The high-voltage socket of an ion pump must be replaceable, so it comes on a CF16 flange, 34 mm across and 7.5 mm thick with six 4.4 mm holes on a 27 mm circle, and needs a fixed counterpart on the pump. Between the two lies a copper gasket, 21.25 mm outside, 16 mm inside and 2 mm thick, to be bitten 0.35 mm deep on each side when the faces meet, and M4 x 20 screws clamp them. Behind, the counterpart joins a 304L tube of 18 mm outside and 16 mm inside diameter, whose axis runs only 21.3 mm above the chamber's top plate; it seals 1e-11 mbar against the atmosphere, is baked at 400 °C, and 200 are needed a year.

A copper gasket needs a hard, true knife edge, so the flange is turned from 304L, which also welds to the tube.

The edge is 18.3 mm in diameter and lies 0.65 mm below the face. Half the gasket is 1 mm, so the bite is 0.35 mm when the faces meet. The 21.4 mm recess centres the gasket with 0.15 mm of play on the diameter.

The six holes are tapped M4 through the full 7.5 mm, and the screws all go in from the front. With plain holes, somebody would have to hold a nut behind the flange, the lowest of them centred 7.8 mm above the top plate.

At the back a socket, 18.5 mm wide and 4 mm deep, locates the tube for welding. It leaves 2.3 mm of metal under the floor of the knife edge, and the 16 mm bore runs on flush with the tube.

CAD program (CadQuery, mm):

```python
"""Port flange."""

from math import radians, tan
import cadquery as cq

M4 = 4
EDGE = 0.5
TUBE_PLAY = 0.5
PORT_D = 18
PORT_T = 1
PORT_SOCKET = 4
CF16 = dict(d=34, t=7.5, holes=6, circle=27, start=30, recess=21.4, knife=18.3)
KNIFE_DEPTH, KNIFE_ANGLE, KNIFE_BACK, FLOOR_DEPTH = 0.65, 20, 0.3, 1.2
KNIFE_SLOPE = tan(radians(KNIFE_ANGLE))
ROOT_W = 0.55  # the grooving tool leaves a relief of its own width at the foot of the flank


def turned(*profile):
    """A solid about z from its corners: (diameter, height)."""
    return (
        cq.Workplane("XZ")
        .polyline([(d / 2, z) for d, z in profile])
        .close()
        .revolve(360, (0, 0, 0), (0, 1, 0))
    )


def flank_depth(cf, d):
    return KNIFE_DEPTH + (d - cf["knife"]) / 2 * KNIFE_SLOPE


def knife_edge(cf):
    """Gasket recess of a flange that seals on z = 0, from the face inward."""
    wall, foot = cf["recess"], cf["recess"] - 2 * ROOT_W
    return [(wall, 0), (wall, flank_depth(cf, wall)), (foot, flank_depth(cf, wall)), (foot, flank_depth(cf, foot)),
            (cf["knife"], KNIFE_DEPTH), (cf["knife"] - 2 * KNIFE_BACK, FLOOR_DEPTH)]


cf = CF16
hole = M4
bore = PORT_D - 2 * PORT_T
socket = PORT_D + TUBE_PLAY
socket_depth = PORT_SOCKET

d, t = cf["d"], cf["t"]
result = (
    turned(*knife_edge(cf), (bore, FLOOR_DEPTH), (bore, t), (d - 2 * EDGE, t), (d, t - EDGE), (d, EDGE), (d - 2 * EDGE, 0))
    .faces(">Z")
    .workplane(origin=(0, 0, t))
    .hole(socket, socket_depth)
    .faces(">Z")
    .workplane(origin=(0, 0, t))
    .polarArray(cf["circle"] / 2, cf["start"], 360, cf["holes"])
    .hole(hole)
)
```
